Design the turning body of a rotary motor that gives 28 N m peak at up to 300 rpm. Heights are from the machine bed. The customer's plate needs a 120 h7 pilot with its face at 80 and its shoulder at 76, six M5 on 130 mm, a 5 H7 dowel hole midway between two of them and a 20 mm bore.

Inside, 24 magnets, each 13.5 mm wide at the air gap, lie at radius 62 to 64.95 from 16.5 to 53.5, and the body must carry their return flux. A 3 mm spacer sits on top of them. The bearing's outer race is 86 mm across and 7.88 to 8 mm wide, with its top at 73; a 101.96 mm ring clamps it from below with eight M3 on 94 mm. A centre tube has a 24.02 mm spigot 5 mm long, a shoulder at 73.5 and four M3 on 37 mm. A fixed ring at radius 24.5 to 36.8 reaches up to 76. The fixed base's rim is 140 mm across and ends at 19.5, with a groove 135 mm across and down to 15.5. The load is 30 kg with 40 N m of tilt; 800 a year.

The flux decides the material. Half of a 13.5 mm pole at about 1 T goes each way round the wall, so the wall, 5 mm thick except at the lip, runs at about 1.4 T. S235 carries that, and no separate iron ring is needed. At 800 a year the cup is turned from a sawn slug in two chuckings, then drilled and tapped from both ends and nickel plated.

The outside is 140 mm, which leaves 2.5 mm of steel outside the M5 threads on 130 mm. The bearing seat is only 7.8 mm deep, so even the narrowest race stands 0.08 mm proud and gets clamped. Its shoulder starts at 80.5 mm diameter and touches the outer race alone.

A groove from 46 to 80.5 mm diameter in the ceiling clears the fixed ring by 0.5 mm and leaves a 3.5 mm roof. At the mouth a 2 mm lip dips into the base's groove with 0.5 mm at its side, which keeps a 1 mm wire out without rubbing.

The model, in build123d:

```python
"""Rotor cup. Also the magnets' back iron. Output face: pilot 120 h7, six M5 on 130, dowel hole 5 H7."""

from math import cos, radians, sin
from build123d import *

OUTER_D = 140
HEIGHT = 80
EDGE = 0.5                  # edge break and lead-in
PILOT_D = 120
SHOULDER_Z = 76
BORE_D = 20                 # runs right through
LOAD_PCD, LOAD_HOLES, LOAD_THREAD_DEPTH = 130, 6, 10      # M5
LOAD_DOWEL_D, LOAD_DOWEL_DEPTH = 5, 8                     # H7, for an ISO 2338 pin
CUP_Z = 20                  # lower edge of the cup's wall
PITCH = {2.5: 0.45, 3: 0.5, 4: 0.7, 5: 0.8, 8: 1.25}
TAP_DRILL = {2.5: 2.05, 3: 2.5, 4: 3.3, 5: 4.2, 8: 6.8}
POINT = 0.3                 # a drill's point, in diameters
BEARING_OD = 86
BEARING_W = 8
BEARING_Z = 65
BEARING_TOP = BEARING_Z + BEARING_W
OUTER_LAND_D = 80.5
NIP = 0.2                   # each seat is so much shorter than the bearing, whose width is 0 to 0.12 under size: the screws always grip the ring
OUTER_CLAMP_OD = 102
OUTER_CLAMP_SPIGOT = 1.5
OUTER_CLAMP_PCD, OUTER_CLAMP_SCREWS = 94, 8
M3_DEPTH = 7.5
STATOR_OD = 123
AIR_GAP = 0.5
MAGNET_T = 3
MAGNET_L = 37
MAGNET_R = STATOR_OD / 2 + AIR_GAP
YOKE_R = MAGNET_R + MAGNET_T
LIP_Z, LIP_D = 16.5, 134    # the lip dips into the base as a labyrinth
SPACER_Z = LIP_Z + MAGNET_L
SPACER_T = 3
CUP_STEP_D = 124
BOSS_D, BOSS_Z, CEILING_Z = 46, 73.5, 76.5
TUBE_SPIGOT_D, TUBE_SPIGOT_L = 24, 5                      # pressed in; it lines the bore up to just under the chamfer
TUBE_PCD = 37
TUBE_SCREWS = 4
TUBE_THREAD_DEPTH = 4
CUP_OUTSIDE = [(BORE_D / 2, HEIGHT, EDGE), (PILOT_D / 2, HEIGHT, EDGE), (PILOT_D / 2, SHOULDER_Z),
               (OUTER_D / 2, SHOULDER_Z, EDGE), (OUTER_D / 2, CUP_Z, 0.2), (LIP_D / 2, CUP_Z), (LIP_D / 2, LIP_Z, 0.3)]
CUP_INSIDE = [(YOKE_R, LIP_Z, 0.3), (YOKE_R, SPACER_Z + SPACER_T), (CUP_STEP_D / 2, SPACER_Z + SPACER_T),
              (CUP_STEP_D / 2, BEARING_Z - OUTER_CLAMP_SPIGOT), (OUTER_CLAMP_OD / 2, BEARING_Z - OUTER_CLAMP_SPIGOT, 0.3),
              (OUTER_CLAMP_OD / 2, BEARING_Z + NIP), (BEARING_OD / 2, BEARING_Z + NIP, EDGE), (BEARING_OD / 2, BEARING_TOP),
              (OUTER_LAND_D / 2, BEARING_TOP), (OUTER_LAND_D / 2, BOSS_Z), (TUBE_SPIGOT_D / 2, BOSS_Z, 0.3),
              (TUBE_SPIGOT_D / 2, BOSS_Z + TUBE_SPIGOT_L + 0.1), (BORE_D / 2, BOSS_Z + TUBE_SPIGOT_L + 0.1)]


def polar(r, angle):
    return r * cos(radians(angle)), r * sin(radians(angle))


def circle_of(pcd, count, start=0):
    return [polar(pcd / 2, start + k * 360 / count) for k in range(count)]


LOAD_SPOTS = circle_of(LOAD_PCD, LOAD_HOLES, 180 / LOAD_HOLES)
OUTER_CLAMP_SPOTS = circle_of(OUTER_CLAMP_PCD, OUTER_CLAMP_SCREWS)
TUBE_SPOTS = circle_of(TUBE_PCD, TUBE_SCREWS)


def chamfered(section):
    """The corners of a turned section, each chamfer replaced by its two ends."""
    points = []
    for k, (r, z, *size) in enumerate(section):
        for near in (section[k - 1], section[(k + 1) % len(section)]) if size else ():
            way = Vector(near[0] - r, near[1] - z).normalized() * size[0]
            points.append((r + way.X, z + way.Y))
        if not size:
            points.append((r, z))
    return points


def half_section(section):
    with BuildSketch(Plane.XZ) as sketch:
        Polygon(*chamfered(section), align=None)
    return sketch.sketch


def drill_depth(size, depth):
    return depth + 1.6 * PITCH[size]


def blind_hole(d, depth, drill, drilled):
    """A tapped or reamed hole from z = 0 down, with the drilled hole and its point below."""
    with BuildPart() as hole:
        revolve(half_section([(0, 0), (d / 2, 0), (d / 2, -depth), (drill / 2, -depth), (drill / 2, -drilled),
                              (0, -drilled - POINT * drill)]), Axis.Z)
    return hole.part


def tapped(size, depth):
    return blind_hole(size, depth, TAP_DRILL[size], drill_depth(size, depth))


def reamed(d, depth):
    return blind_hole(d, depth, d - 0.2, depth + 0.6)


def facing_down(spots, z):
    return [Location((x, y, z), (180, 0, 0)) for x, y in spots]


def facing_up(spots, z):
    return [Location((x, y, z)) for x, y in spots]


with BuildPart() as cup:
    revolve(half_section(CUP_OUTSIDE + CUP_INSIDE), Axis.Z)
    with BuildSketch(Plane.XY.offset(BOSS_Z)):        # room for the inner clamp ring
        Circle(OUTER_LAND_D / 2)
        Circle(BOSS_D / 2, mode=Mode.SUBTRACT)
    extrude(amount=CEILING_Z - BOSS_Z, mode=Mode.SUBTRACT)
    with Locations(*facing_up(LOAD_SPOTS, SHOULDER_Z)):
        add(tapped(5, LOAD_THREAD_DEPTH), mode=Mode.SUBTRACT)
    with Locations((LOAD_PCD / 2, 0, SHOULDER_Z)):
        add(reamed(LOAD_DOWEL_D, LOAD_DOWEL_DEPTH), mode=Mode.SUBTRACT)
    with Locations(*facing_down(OUTER_CLAMP_SPOTS, BEARING_Z)):
        add(tapped(3, M3_DEPTH), mode=Mode.SUBTRACT)
    with Locations(*facing_down(TUBE_SPOTS, BOSS_Z)):
        add(tapped(3, TUBE_THREAD_DEPTH), mode=Mode.SUBTRACT)

result = cup.part
```
